Four identical soft mounts hang a 10 g camera gimbal under the nose of a quadcopter and keep rotor vibration out of the picture. The rotors turn at 100 Hz in hover and at up to 147 Hz.

Each mount joins two plates, both 1.1 mm thick with a 3.7 mm hole. The lower plate belongs to the gimbal; its upper face is 4.8 mm under the lower face of the nose floor. The holes are in line. During assembly the gimbal plate is free in the hand, but the floor's hole can be reached only from above, and the gimbal is then already hanging below it. No tools or adhesive are wanted.

A mount must isolate in all directions, so its resonance should stay under about 70 Hz. It must hold in a landing of four times gravity, 0.1 N each, and keep its softness in sun, heat and cold. 240,000 a year.

Isolation begins at 1.4 times the resonance, hence the 70 Hz. Four mounts under 10 g have to be very soft: at 0.27 N/mm each, √(1,080 / 0.010) / 2π = 52 Hz. A solid plug that fills a 3.7 mm hole would be far stiffer, so the mount is a hollow ball, 7.7 mm across with a 0.5 mm wall, in silicone of 30 Shore A. The stiffness is an estimate to be tested.

Both ends have a 3.6 mm neck as long as the plates are thick, and a 5.4 mm flange beyond it. The foot is buttoned into the loose gimbal plate by hand. The upper end carries a cone and a thin tail, 1.4 mm thick, which is put through the floor's hole and pulled from above until the flange snaps over.

It is pressed in a two-part mould round a core pin. The hollow is open at the foot, and the soft ball is stripped off over the pin.

The part in CadQuery (millimetres):

```python
"""Damper. A hollow silicone ball. Its foot is buttoned into the gimbal plate, and its tail draws its head through the nose floor"""

import cadquery as cq

WALL = 1.1
SHELF = 30.5
YOKE_Z = (9.3, 23.5)
DAMPER = (3.6, 7.7, 5.4, 0.8)
DAMPER_WALL = 0.5
DAMPER_TAIL = (1.4, 2, 5.8)  # diameter, height of the head's cone, reach above the nose floor


def damper_ends():
    """Heights of the ball's poles, and of the flanges' faces, from its middle."""
    pole = (SHELF - YOKE_Z[1]) / 2 - WALL
    return pole, pole + WALL


def damper_hollow(reach=0):
    """The room in a damper, open below"""
    (neck_d, belly, _, high), (pole, face) = DAMPER, damper_ends()
    bore, ball, foot = neck_d / 2 - DAMPER_WALL, pole - DAMPER_WALL + 0.05, -face - high - reach
    return (
        cq.Workplane("XZ")
        .polyline([(bore, ball), (bore, pole), (0, pole + 0.4), (0, foot), (bore, foot), (bore, -ball)])
        .threePointArc((belly / 2 - DAMPER_WALL, 0), (bore, ball))
        .close()
        .revolve(360, (0, 0), (0, 1))
    )


(neck_d, belly, flange, high), (tail, cone, reach), (pole, face) = DAMPER, DAMPER_TAIL, damper_ends()
head = [(neck_d / 2, pole), (neck_d / 2, face), (flange / 2, face), (flange / 2, face + 0.5), (tail / 2, face + cone), (tail / 2, face + reach), (0, face + reach)]
foot = [(0, -face - high), (flange / 2 - 0.3, -face - high), (flange / 2, -face - 0.5), (flange / 2, -face), (neck_d / 2, -face), (neck_d / 2, -pole)]

result = (
    cq.Workplane("XZ")
    .polyline(head + foot)
    .threePointArc((belly / 2, 0), head[0])
    .close()
    .revolve(360, (0, 0), (0, 1))
    .cut(damper_hollow(1))
)
```
